Beginners will fly this quadcopter into walls, and the bumper is what should touch first. One sits on each corner of the flat propeller guard: 800 a year.

Datum: the rotor axis, at the underside of the guard's rim. The rim runs from 24.25 to 27.25 mm radius and is 2.5 mm thick. It has three ears of 1.9 mm radius, blended into it by 1.2 mm fillets and centred 27.5 mm out at 0, 45 and 90 degrees, each with a 1.8 mm hole for an M1.6 screw from above. The screws go on into a shoe that lies against the rim's underside, and they must clamp the rim firmly. The propeller inside has a radius of 23 mm. Between the two front bumpers is the camera: its tilt axis lies 16 mm ahead of the front rotor axes and 13 mm above the datum, and its hood reaches 15.3 mm from that axis.

Cover the outward quarter and a little beyond. Stay within 37 mm of the axis. Expect 40 N inward at the middle ear. Desk staff will replace it.

This is a wearing part, so it should be cheap to make and quick to swap. It is printed in PETG and held by three screws. PETG is fairly hard: it takes the scuffs and stiffens the rim more than it cushions.

A 2 mm cap lies on the rim from 24.5 mm radius outward, a little back from the guard's opening. A skirt hangs outside the rim, 1.3 mm thick, out to 28.8 mm; round the ears it is at least 1.05 mm thick. It has 0.25 mm of play round the rim, so a slightly oversize print still goes on.

The skirt stops 0.3 mm above the shoe. If it touched, the screws would clamp skirt to shoe and leave the rim loose.

The ears swell to a 3.2 mm radius, which puts the first contact at the middle one 30.7 mm from the axis. The ends run 8.3 mm past the quarter. The flat top goes on the print bed, so the skirt grows upward without support.

The two end ears are stretched by 5.3 mm, to 36 mm from the axis. At 30.7 mm they would fall short head-on: with the nose 20 degrees down, as in forward flight, the camera's hood would meet a wall up to 4.3 mm before them. The stretch puts them first up to about 22 degrees; with the nose any further down, the hood can still lead. On each corner one of the two points sideways, so the drone grows 10.6 mm wider.

The model, in FreeCAD:

```python
"""Bumper. It lies on the guard's rim. Its skirt covers the rim's edge and stops short of the shoe, so that the screws clamp the rim."""

import FreeCAD as App
import Part
from FreeCAD import Vector
from math import atan2, cos, degrees, hypot, radians, sin, sqrt

sheet_t = 2.5
corner_r = 1.2  # the guard's fillets, where its ears meet the rim
m16_clear = 1.8
opening_r, rim_w = 24.25, 3
rim_r = opening_r + rim_w
ear_at, ear_r, ear_step = 27.5, 1.9, 45
bumper_in, bumper_out, bumper_t = 24.5, 28.8, 2
bumper_past, bumper_ear_r, bumper_blend, bumper_end_r = 8.3, 3.2, 2, 1
end_ear_stretch = 5.3  # the end ears reach 36 mm from the axis, to meet a wall before the camera's hood
rim_play, skirt_gap = 0.25, 0.3
ear_angles = (0, ear_step, 2 * ear_step)


def polar(r, angle):
    return Vector(r * cos(radians(angle)), r * sin(radians(angle)), 0)


def eared_disc(radius, ear, blend, stretch=0):
    """A disc with three ears; the two end ones can be stretched outward."""
    edges, spans = [], []
    to_blend, ear_to_blend = radius + blend, ear + blend
    for angle in ear_angles:
        reach = 0 if angle == ear_step else stretch
        tip = ear_at + reach

        # each ear is drawn along +x, then turned to its angle
        if reach:
            centre = Vector(sqrt(to_blend**2 - ear_to_blend**2), ear_to_blend, 0)
            on_ear = Vector(centre.x, ear, 0)
        else:
            x = (ear_at**2 + to_blend**2 - ear_to_blend**2) / (2 * ear_at)
            centre = Vector(x, sqrt(to_blend**2 - x**2), 0)
            ear_centre = Vector(ear_at, 0, 0)
            on_ear = ear_centre + (centre - ear_centre) * (ear / ear_to_blend)
        on_disc = centre * (radius / to_blend)
        middle = centre + ((on_disc + on_ear) * 0.5 - centre).normalize() * blend

        outline, tip_ends = [], []
        for side in (-1, 1):
            start, through, end = [Vector(p.x, side * p.y, 0) for p in (on_disc, middle, on_ear)]
            outline.append(Part.Arc(start, through, end).toShape())
            if reach:
                corner = Vector(tip, side * ear, 0)
                outline.append(Part.LineSegment(end, corner).toShape())
                end = corner
            tip_ends.append(end)
        outline.append(Part.Arc(tip_ends[0], Vector(tip + ear, 0, 0), tip_ends[1]).toShape())
        edges += [e.rotated(Vector(0, 0, 0), Vector(0, 0, 1), angle) for e in outline]

        half = degrees(atan2(centre.y, centre.x))
        spans.append((angle - half, angle + half))

    # the disc's own arcs, from each ear to the next
    starts = [end for _, end in spans]
    ends = [start for start, _ in spans[1:]] + [spans[0][0] + 360]
    for start, end in zip(starts, ends):
        edges.append(Part.makeCircle(radius, Vector(0, 0, 0), Vector(0, 0, 1), start, end))
    return Part.Face(Part.Wire(Part.sortEdges(edges)[0]))


def bumper_body(inner, z, height):
    """The bumper's outline, about the rotor axis, as a solid from z up."""
    body = eared_disc(bumper_out, bumper_ear_r, bumper_blend, end_ear_stretch).extrude(Vector(0, 0, height))
    body.translate(Vector(0, 0, z))
    body = body.cut(Part.makeCylinder(inner, height + 2, Vector(0, 0, z - 1)))
    body = body.common(Part.makeBox(2 * bumper_out, 2 * bumper_out, height + 2, Vector(-bumper_past, -bumper_past, z - 1)))
    body = body.removeSplitter()
    corners = []
    for e in body.Edges:
        c = e.CenterOfMass
        if min(c.x, c.y) < 0.01 - bumper_past and hypot(c.x, c.y) > rim_r:
            corners.append(e)
    return body.makeFillet(bumper_end_r, corners)


bumper = bumper_body(bumper_in, skirt_gap, sheet_t + bumper_t - skirt_gap)
bumper = bumper.cut(eared_disc(rim_r + rim_play, ear_r + rim_play, corner_r).extrude(Vector(0, 0, sheet_t)))
for a in ear_angles:
    bumper = bumper.cut(Part.makeCylinder(m16_clear / 2, sheet_t + bumper_t + 2, polar(ear_at, a) - Vector(0, 0, 1)))

result = bumper.removeSplitter()
Part.show(result)
```
